A quadcopter's cooling duct takes in rain and lets it out through two short metal spouts. Each spout passes through a dry electronics tray and ends just above a 3.4 mm hole in the tray's floor. We need the seal between spout and floor. The spout's end is flat, 6.8 mm across, with a 3.2 mm bore on the hole's axis. Once the duct is screwed down, spout and floor are 1.35 mm apart. The water has no pressure beyond its own head. Expect -20 to 50 °C and 40,000 pieces a year.

With almost no water pressure, a light squeeze is enough, and the duct's screws should not have to fight a stiff ring. I choose a washer of closed-cell foam, self-adhesive on one side so that it stays on the tray's floor while the duct is lowered.

It is 2 mm thick and ends at 1.35 mm, a squeeze of one third. The bore is 3.4 mm, the same as the floor's hole, so no ledge holds water. The outside is 9.6 mm. The spout presses on a band (6.8 - 3.4) / 2 = 1.7 mm wide, and the foam beyond it allows for a spout slightly off centre and gives the adhesive more area. A steel-rule die cuts it from sheet.

The part in build123d (millimetres):

```python
"""Drain gasket."""

import math
from build123d import *

DRAFT = 1.0
FOAM_THICK = 2
GASKET_WIDTH = 3.1
DRAIN_D = 3.4
CUT, ASIDE = Mode.SUBTRACT, Mode.PRIVATE


def disc(diameter, at=(0, 0)):
    return Face(Wire.make_circle(diameter / 2, Plane((*at, 0))))


def across(axis, level):
    """The sketch plane across an axis. Its u and v are y and z across x, x and z across y, x and y across z."""
    return {"x": Plane.YZ.offset(level), "y": Plane.XZ.offset(-level), "z": Plane.XY.offset(level)}[axis].location


def feature(solids, mode):
    if mode != ASIDE:
        add(solids, mode=mode)
    return solids[0] if len(solids) == 1 else Compound(solids)


def pad(sketches, axis, start, end, draft=DRAFT, at=Location(), mode=Mode.ADD):
    """Extrudes sketches along an axis. They have their size at the start, and narrow by the draft toward the end."""
    rise = (start - end) if axis == "y" else (end - start)
    solids = []
    for sketch in sketches if isinstance(sketches, list) else [sketches]:
        solid = extrude(sketch, abs(rise), dir=(0, 0, math.copysign(1, rise)), mode=ASIDE).solid()
        if draft:
            walls = [face for face in solid.faces() if face.bounding_box().size.Z > abs(rise) / 2]
            solid = solid.draft(walls, Plane.XY if rise > 0 else Plane.XY.reverse(), draft)
        solids.append(at * across(axis, start) * solid)
    return feature(solids, mode)


def pocket(sketches, axis, start, end, draft=DRAFT, at=Location()):
    return pad(sketches, axis, start, end, draft, at, CUT)


def foam(shape, *openings, thickness=FOAM_THICK):
    """Gaskets and pads"""
    with BuildPart() as sheet:
        pad(shape, "z", 0, thickness, 0)
        if openings:
            pocket(list(openings), "z", 0, thickness, 0)
    return sheet.part


result = foam(disc(DRAIN_D + 2 * GASKET_WIDTH), disc(DRAIN_D))
```
